We need the piece that takes 145 W from a processor lid into three heat pipes and the heatsink's base plate. Take the centre of its contact face as datum, z up, x along the pipes.

The lid below is 40 mm square; the contact face must be flat within 0.08 mm. The base plate surrounds the piece. Its window is 44 mm square with R3 corners, its underside is at z 1.2 and its top at z 4.7. The plate pushes down with up to 355 N, which has to reach the lid without loading any heat joint. Fin feet rest across the top at z 4.7.

The pipes are 6 mm round, with axes at z 5.2 and y −9, 0 and 9. They hold sealed water, so joining must stay below 200 °C. They are laid in from above.

Yearly need: 100,000.

Heat has to spread from the lid to three round pipes, so the material is copper. Three 6.2 mm grooves leave 0.1 mm round each pipe for solder and 2.1 mm of copper beneath. Their centres lie 0.5 mm above the top face, so the grooves stay open and a ball mill can cut them from above.

A 43.6 mm square boss fills the window with 0.2 mm to spare a side. Below it a flange of 45 × 50 × 1.2 mm takes the plate's push directly, mostly on 3 mm ledges at the two ends in y. Each ledge carries 178 N at up to 3.2 mm from the boss: 570 N·mm on 10.8 mm³, or 53 MPa.

The blank is sawn from 50 mm wide flat bar, so the bar gives the flange's long size. Boss and grooves are milled in one set-up, then the block is tumbled. The contact face is skimmed after soldering, which removes any distortion from the heat.

The model, in OpenSCAD:

```openscad
// Contact block. Its flange bears under the plate, so the solder doesn't carry the clamp load.

$fn = 96;

plate_t = 3.5;
window = 44;
window_r = 3;
block_w = 50;  // a cut of flat bar that covers the lid of an LGA2011 package
block_l = 45;
flange_t = 1.2;
block_play = 0.4;  // in the punched window
boss = window - block_play;
block_h = flange_t + plate_t;
pipe_d = 6;
bore = pipe_d + 0.2;  // of the grooves, with room for solder
low_pitch = 9;  // the pipes' axes: their pitch, and their height above the top face
low_h = 0.5;
SIDES = [-1, 0, 1];
eps = 0.01;

module flange() {
    linear_extrude(flange_t)
        square([block_l, block_w], center = true);
}

module raised() {
    linear_extrude(block_h)
        offset(r = window_r)
            square(boss - 2 * window_r, center = true);
}

module grooves() {
    for (side = SIDES)
        translate([0, side * low_pitch, block_h + low_h])
            rotate([0, 90, 0])
                cylinder(d = bore, h = boss + 2 * eps, center = true);
}

module block() {
    difference() {
        union() {
            flange();
            raised();
        }
        grooves();
    }
}

block();
```
